The battery of a beach robot lies across its electronics box, on a shelf that spans from wall to wall. Datum: middle of the battery's underside; x across the box.

- Battery: 240 along x, 125 wide, 76 high, 4 kg. It slides in and out toward +x by hand.
- The box's walls are 1.5 mm 5052 aluminium, with inner faces at x -223.5 and 153.5. The right one has an opening 129 wide, level with the shelf.
- A webbing strap, 25 x 1.5 mm, goes lengthwise round the battery and holds it to the shelf.
- Bumps of 3 g, or 118 N.
- Nothing else supports the shelf.
- Inside a closed box; damp at times.
- Two a year.

A flat 1.5 mm sheet across 377 mm would sag by several millimetres under a 4 kg battery. Two lips bent up along the edges cure that and also guide the battery.

The trough is 129 mm wide inside, the same as the opening, so the battery slides through without a step. The lips rise 15 mm above the shelf's face. They raise the section modulus to about 237 mm³, and a 3 g bump then bends it to roughly 7,300 / 237 = 31 MPa.

Two slots, 3 x 27 mm, stand just at the battery's ends. The strap passes down through one and up through the other, and also stops the battery from sliding.

The sheet is 5052-H32, like the walls, so the ends can be welded to them. It is laser-cut and bent twice, and needs no tool of its own. It gets its powder coat with the box.

The model, in CadQuery:

```python
"""Battery shelf. A trough from side to side, level with the hatch's sill; x runs across the box, from the battery's middle."""

import cadquery as cq

BOX_Y = 190
BOX_T = 1.5
BOX_R = 2
BATTERY = (240, 125, 76)
BATTERY_AT = (12, 35, 323)
STRAP_W = 25
HATCH_OPENING = (BATTERY[1] + 4, 90)
SHELF_LIP = 15
SIDES = (1, -1)  # right, left

w, t, length = HATCH_OPENING[0] / 2, BOX_T, 2 * (BOX_Y - BOX_T)

trough = (
    cq.Workplane("XY", origin=(-BATTERY_AT[1], 0, -t))
    .box(length, 2 * (w + t), SHELF_LIP + t, centered=(True, True, False))
    .edges("|X and <Z")
    .fillet(BOX_R + t)
)
inside = (
    cq.Workplane("XY", origin=(-BATTERY_AT[1], 0, 0))
    .box(length, 2 * w, SHELF_LIP, centered=(True, True, False))
    .edges("|X and <Z")
    .fillet(BOX_R)
)
strap_slots = (
    cq.Sketch()
    .push([(end * (BATTERY[0] / 2 + 1), 0) for end in SIDES])
    .rect(3, STRAP_W + 2)
    .reset()
    .vertices()
    .fillet(1)
)
shelf = trough.cut(inside).cut(cq.Workplane("XY", origin=(0, 0, -t)).placeSketch(strap_slots).extrude(t))

result = shelf
```
